The equipment boxes by a field cart's driven wheels open toward the crop and need a cover that a technician can take off with one key. The mouth is 322 x 520 mm over walls 1.5 mm thick. Inside it a welded steel frame, reaching 20 mm in from the outside, lies 2 mm below the walls' edges and carries a foam gasket 3 mm thick; the frame's M3 threads will be placed to suit the cover. Leaves brush past it, and rain and mud reach it. Make 20 a year.

The walls' edges are a ready stop. A flat sheet that comes to rest on them squeezes the 3 mm foam to 2 mm every time. So the lid needs no folds: it is a 322 x 520 mm blank, cut by laser.

I use 1.2 mm stainless 304. It needs no paint that leaves could scrape off, and it adds little thickness on the crop's side.

Thin sheet bows between its screws, so they have to be close. Fourteen 3.4 mm holes lie 12 mm in from the edges, over the frame: five up each long side at 118 mm, and two along each short one. Only foam lies under the sheet there, so the screws are turned just until it rests on the walls; more would dish it. Their holes lead through the foam and the frame into the box, so each screw needs an O-ring under its head to keep the rain out. The corners are rounded by 1 mm.

The part in CadQuery (millimetres):

```python
"""Rear box lid."""

import cadquery as cq

CLEAR = {3: 3.4, 4: 4.5, 5: 5.5, 6: 6.6, 8: 8.4, 10: 11, 12: 12.5}
BOX_LID_T = 1.2
BOX_L = 322
REAR_BOX_Z = (469, 989)


def lid_screws(width, height, across, up):
    """Screws round a lid, over the rim: so many along the top and bottom, so many up each side."""
    x, y = width / 2 - 12, height / 2 - 12
    return ([(s * x, (y - 12) * (2 * k / (up - 1) - 1)) for s in (-1, 1) for k in range(up)]
            + [(width * ((k + 1) / (across + 1) - 0.5), s * y) for s in (-1, 1) for k in range(across)])


REAR_BOX_H = REAR_BOX_Z[1] - REAR_BOX_Z[0]


def box_lid_screws(height):
    return lid_screws(BOX_L, height, 2, 5)


width = BOX_L
height = REAR_BOX_H
t = BOX_LID_T
screws = box_lid_screws(REAR_BOX_H)
size = 3

lid = (
    cq.Workplane("XY")
    .box(width, height, t, centered=(True, True, False))
    .edges("|Z")
    .fillet(1)
    .faces(">Z")
    .workplane(origin=(0, 0, t))
    .pushPoints(screws)
    .hole(CLEAR[size])
)

result = lid
```
